Please design the cupboard floor of a three-door cabinet, 60 a year. Datum: the low side's inner face for x, the rear rail's inner face for y, the front rail's top edge for height.

- Sides 1,259 mm apart, each with a slot 8 mm wide and deep, y 10 to 294, round-ended, lower edge 10 mm below datum.
- Front rail's inner face: y 304. Rear rail's top: 10 mm above datum. Both rails are glued along the floor's long edges and carry it.
- Partition, 16 mm thick, centred at x 836, foot at datum height, bringing down 620 N.
- Doors, 411 mm wide, hung at x 2, 826 and 846, running right, left and right, their lower edges 2 mm above datum. The floor must stop them with their inner faces at y 304.
- Bolt, 8 mm wide, dropping at x 388 to 10 mm below datum, up to 3.5 mm behind the front rail.

The floor also carries 500 N of goods, spread over both cupboards. Humidity: 30 to 65%.

The board fills the space between the rails: 1,259 x 304 mm, in edge-glued teak with its grain running from side to side. At 20 mm thick it ends flush with the rear rail and stands 10 mm above the front one. That upstand is the door stop, so no separate strip is needed.

A door that touched near its hinge would lever on the hinge screws. I therefore cut the front edge back by 4 mm for about 310 mm from each hinge, and leave contact only near the closing edge.

All cuts are routed from above. The partition stands in a housing 16.2 mm wide and 10 mm deep, with 10 mm of wood below it. The bolt gets a socket 18 mm wide and 5 mm deep in the front edge. Tongues 7.8 mm thick and 7.5 mm long, flush with the underside, enter the sides; their shoulders, 18 mm at front and rear, cover the slots' round ends.

The model, in OpenSCAD:

```openscad
/*
Bottom. Tongued into the sides and housed for the partition; its front edge stops the doors below

The model's origin is at the middle of the board's length, on its rear edge and underside: the brief's x is
629.5 more than the model's, its y is the same, and its heights are 10 less. STEP_X, DOORS and CATCHES count x
from the low side's outer face, 16 to the left of the brief's datum.
*/

$fn = 96;
eps = 0.01;

OVERALL_W = 1321;
OVERALL_D = 371;
PLINTH_T = 15;
WIDTH = OVERALL_W - 2 * PLINTH_T;
DEPTH = OVERALL_D - PLINTH_T;
SIDE = 16;
STEP_X = 844;
INSIDE = WIDTH - 2 * SIDE;
TALL_BAY = WIDTH - STEP_X - 2 * SIDE;
FOOT_H = 28;
BACK_T = 30;
GROOVE = 8;
FIT = 0.2;
CORNER = 4;
TENON_T = GROOVE - FIT;
HOUSING = 8;
END_PLAY = 0.5;
BACK_BOTTOM_H = 80;
FRONT_T = 22;
FRONT_Y = DEPTH - FRONT_T;
FRONT_BOTTOM_H = 70;
SILL = FOOT_H + FRONT_BOTTOM_H;
BOTTOM_T = 20;
BOTTOM_D = FRONT_Y - BACK_T;
BOTTOM_SHOULDER = 18;
BOTTOM_Z = FOOT_H + BACK_BOTTOM_H - BOTTOM_T;
GAP = 2;
DOOR_W = TALL_BAY - 2 * GAP;
DOORS = [[SIDE + GAP, 1], [STEP_X - GAP, -1], [STEP_X + SIDE + GAP, 1]];  // hinged edge, and the way the door runs from it
FITTING_X = 25;
RELIEF = 320;  // the bottom is cut back from each hinge, so that it stops a door only at its closing edge
RELIEF_DEPTH = 11;
SOCKET_W = 18;
SOCKET_D = 5;
CATCHES = [for (door = DOORS) door[0] + door[1] * (DOOR_W - FITTING_X)];

function arc(x, y, r, from, to) =
    let (n = $fn / 4)
    [for (i = [0 : n]) let (a = from + (to - from) * i / n) [x + r * cos(a), y + r * sin(a)]];

// A board with a tongue on each end, whose roots keep the cutter's radius.
module tongued(length, width, thick, shoulder) {
    root = length / 2;
    tip = root + HOUSING - END_PLAY;

    translate([-length / 2, 0, 0])
        cube([length, width, thick]);

    for (end = [0, 1])
        mirror([end, 0, 0])
            linear_extrude(TENON_T)
                polygon(concat(
                    [[root - CORNER, shoulder - CORNER]],
                    arc(root + CORNER, shoulder - CORNER, CORNER, 180, 90),
                    [[tip, shoulder], [tip, width - shoulder]],
                    arc(root + CORNER, width - shoulder + CORNER, CORNER, 270, 180),
                    [[root - CORNER, width - shoulder + CORNER]]
                ));
}

module housing() {
    translate([STEP_X + SIDE / 2 - WIDTH / 2 - (SIDE + FIT) / 2, -eps, SILL - BOTTOM_Z])
        cube([SIDE + FIT, BOTTOM_D + 2 * eps, BOTTOM_T]);
}

module reliefs() {
    for (door = DOORS)
        translate([door[0] + door[1] * (RELIEF / 2 - GROOVE) - WIDTH / 2, BOTTOM_D, BOTTOM_T - RELIEF_DEPTH])
            linear_extrude(RELIEF_DEPTH + eps)
                hull()
                    for (way = [-1, 1])
                        translate([way * (RELIEF - GROOVE) / 2, 0])
                            circle(d = GROOVE);
}

// the lower bolt's socket
module socket() {
    translate([CATCHES[0] - WIDTH / 2, BOTTOM_D, -eps])
        linear_extrude(BOTTOM_T + 2 * eps)
            offset(r = CORNER)
                offset(delta = -CORNER)
                    square([SOCKET_W, 2 * SOCKET_D], center = true);
}

difference() {
    tongued(INSIDE, BOTTOM_D, BOTTOM_T, BOTTOM_SHOULDER);
    housing();
    reliefs();
    socket();
}
```
